A push-pull link must be free to twist about its own length. This part is the inner half of its swivel and stays joined for good to a yoke of weldable steel.

Datum: the plane where it meets the first bearing's inner ring; positive runs toward the yoke.
- Two bearings, 17 mm bore and 10 mm wide, lie from 0 to -20 mm. Their inner rings are 22.8 mm outside.
- An M17 x 1 locknut, 8 mm wide, clamps them from behind.
- The surrounding sleeve leaves room down to -41 mm.
- A shaft seal for 22 mm runs between 0.5 and 4.5 mm.
- A fixed collar with a 24 mm bore reaches to 6 mm.
- The yoke's end face is at 25 mm. It has a 42 mm hub and a socket 26 mm wide and 9 mm deep.
- Load: 5 kN of push or pull.
- 40 a year, greased, indoors.

The joint to the yoke is permanent and the yoke can be welded, so the spindle is S355, turned from bar and welded on. The shank, shoulder and seal track are cut in one chucking, so the bearings and the seal run true to each other.

The 17 mm shank is 30 mm long: 20 mm for the bearings, 8 mm for the locknut and 2 mm over. A 15.4 mm relief groove separates the bearing seat from the locknut's thread. It is the weakest section: 5,000 N on 186 mm² gives 27 MPa.

The shoulder is 22 mm in diameter. It backs the inner ring without reaching the outer one, and the same diameter carries the seal. It runs to 7 mm, so the step up to 38 mm stays 1 mm clear of the collar.

The 38 mm body ends at the yoke's face and leaves a small step to the 42 mm hub for the weld. A spigot 8 mm long centres it in the socket.

The model, in CadQuery:

```python
"""Link spindle."""

import math
import cadquery as cq

LEAD_IN, PILOT_PLAY = 0.5, 0.04
LINK_L = 234
SPINDLE_HUB = (42, 60)
SOCKET_D, SOCKET_DEPTH = 26, 8
SLEEVE_END = 148
COLLAR_LIP = 6
SPINDLE_D, SPINDLE_SHOULDER_D = 38, 22
SWIVEL_BEARING, SWIVEL_LOCKNUT, SWIVEL_PROUD = (17, 35, 10), (17, 28, 8), 1  # the bearings are 7003
SWIVEL_S = SLEEVE_END + SWIVEL_PROUD
SPINDLE_L = LINK_L - SPINDLE_HUB[1] - SWIVEL_S
SPINDLE_SHANK_L = 2 * SWIVEL_BEARING[2] + SWIVEL_LOCKNUT[2] + 2
SPINDLE_RELIEF_D, SPINDLE_RELIEF_L, SPINDLE_RELIEF_Z = 15.4, 2, -2 * SWIVEL_BEARING[2] - 0.5


def pilot(bore, root, tip):
    """A spigot for that bore, from its shoulder to its lead-in."""
    r = (bore - PILOT_PLAY) / 2
    return [(r, root), (r, tip - math.copysign(LEAD_IN, tip - root)), (r - LEAD_IN, tip)]


SPINDLE_SHANK = [(SWIVEL_BEARING[0] / 2 - 1, -SPINDLE_SHANK_L), (SWIVEL_BEARING[0] / 2, 1 - SPINDLE_SHANK_L), (SWIVEL_BEARING[0] / 2, 0), (SPINDLE_SHOULDER_D / 2 - LEAD_IN, 0),
                 (SPINDLE_SHOULDER_D / 2, 1), (SPINDLE_SHOULDER_D / 2, COLLAR_LIP + 1), (SPINDLE_D / 2, COLLAR_LIP + 1), (SPINDLE_D / 2, SPINDLE_L)]
SPINDLE_SPIGOT = pilot(SOCKET_D, SPINDLE_L, SPINDLE_L + SOCKET_DEPTH)


def half_section(corners):
    """(radius, z) corners, to revolve about Z."""
    return cq.Workplane("YZ").polyline(corners).close()


spindle = half_section(
    [(0, -SPINDLE_SHANK_L), *SPINDLE_SHANK, *SPINDLE_SPIGOT, (0, SPINDLE_L + SOCKET_DEPTH)]
).revolve(360, (0, 0, 0), (0, 1, 0))

relief = (
    cq.Workplane("XY", origin=(0, 0, SPINDLE_RELIEF_Z))
    .circle(SPINDLE_D)
    .circle(SPINDLE_RELIEF_D / 2)
    .extrude(SPINDLE_RELIEF_L)
)

result = spindle.cut(relief)
```
